- The hollow shaft of a turret's servo drive; two per turret, 80 a year.
- Datum: the rear face of the front bearing; positive toward the gear.
- Bearings 40 x 52 x 7: front 0 to 7, rear -34.5 to -27.5. Their inner rings are 45 across outside.
- Gear's wave generator: bore 38, from 7 to 35, pressed on.
- Magnet ring: bore 52, outside 60, from -22.5 to -7.5, bonded.
- Brake disc: bore 38, from -51.5 to -37.5, pressed on. Encoder ring: bore 36, from -59.5 to -53.5, bonded.
- A fixed ring with a 47 bore reaches back to -2.5. Behind, the next part lies at -63.
- A 29.9 tube passes through the middle and must not touch.
- 1515 rpm, 4.6 N m peak from the motor, 3 N m from the brake, 400 N thrust either way.

All the rings have to go on from the ends, so the diameters fall away from a 56 mm shoulder near the middle. The magnet ring comes from the rear and stops there, then the rear bearing, brake disc and encoder ring; the front bearing and the wave generator come from the other end. Steps of 44 stop both bearings without touching their outer rings.

The bore is 31.5, which leaves 0.8 round the tube. Torque does not set the wall: at the 38 mm seats 4.6 N m makes under 1 MPa. The presses decide the steel. Wave generator and brake disc carry torque by 0.06 mm of interference, and soft seats would scuff, so I turn the shaft from 42CrMo4 tube bought quenched and tempered, not annealed. Bearing rings get 0.01. The seats for bearings, brake and wave generator are ground in one holding to run true together. It is 96 long and ends 1.5 short of the next part.

CAD program (FreeCAD, mm):

```python
"""Rotor shaft. z runs toward the gear; z = 0 lies 8.5 in front of the brief's datum, the rear face of the front bearing."""

import math
import FreeCAD as App
import Part
from FreeCAD import Vector

LEAD = 0.5  # lead-in chamfer of seats and spigots
SLIP = 0.05  # play of a pilot, off the spigot
PRESS, BEARING_FIT = 0.06, 0.01  # interference on a ground shaft: of hubs that carry torque, and of bearing rings (k5)
CLAMP_GAP = 0.2  # the front journal ends this far short of the bearing's front face, so that the wave generator presses the inner ring
ROTOR_BEARING = (40, 52, 7)  # 6808
JOURNAL_R = (ROTOR_BEARING[0] + BEARING_FIT) / 2
FRONT_BEARING_Z = -8.5
REAR_BEARING_Z = -43
MOTOR_BACK = -46
ROTOR_BORE_R = 26
ROTOR_Z = (-31, -16)
BRAKE_Z = -62
SHAFT_END = -70
SHAFT_NOSE = 26
WAVE_SEAT_Z = FRONT_BEARING_Z + ROTOR_BEARING[2]
SHAFT_BORE_R, WAVE_BORE_R, ENCODER_BORE_R = 15.75, 19, 18
ROTOR_SHAFT = [(SHAFT_BORE_R, SHAFT_END, LEAD), (ENCODER_BORE_R - SLIP / 2, SHAFT_END, LEAD), (ENCODER_BORE_R - SLIP / 2, BRAKE_Z), (WAVE_BORE_R + PRESS / 2, BRAKE_Z, 0.3), (WAVE_BORE_R + PRESS / 2, MOTOR_BACK),
               (JOURNAL_R, MOTOR_BACK, 0.3), (JOURNAL_R, REAR_BEARING_Z + 7), (22, REAR_BEARING_Z + 7), (22, ROTOR_Z[0]), (ROTOR_BORE_R - SLIP / 2, ROTOR_Z[0], LEAD), (ROTOR_BORE_R - SLIP / 2, ROTOR_Z[1]),
               (28, ROTOR_Z[1]), (28, ROTOR_Z[1] + 3, LEAD), (22, ROTOR_Z[1] + 3), (22, FRONT_BEARING_Z), (JOURNAL_R, FRONT_BEARING_Z), (JOURNAL_R, WAVE_SEAT_Z - CLAMP_GAP, 0.3), (WAVE_BORE_R + PRESS / 2, WAVE_SEAT_Z - CLAMP_GAP),
               (WAVE_BORE_R + PRESS / 2, SHAFT_NOSE, LEAD), (SHAFT_BORE_R, SHAFT_NOSE, LEAD)]


def chamfered(section):
    """The corners of a section, with each third number turned into a chamfer."""
    corners = []
    for before, here, after in zip(section[-1:] + section[:-1], section, section[1:] + section[:1]):
        if len(here) == 2:
            corners.append(here)
            continue
        for other in (before, after):
            share = here[2] / math.dist(here[:2], other[:2])
            corners.append((here[0] + (other[0] - here[0]) * share, here[1] + (other[1] - here[1]) * share))
    return corners


def half_section(section):
    points = [Vector(r, 0, z) for r, z in chamfered(section)]
    return Part.Face(Part.makePolygon(points + points[:1]))


def make_rotor_shaft():
    return half_section(ROTOR_SHAFT).revolve(Vector(0, 0, 0), Vector(0, 0, 1), 360)


result = make_rotor_shaft()
Part.show(result)
```
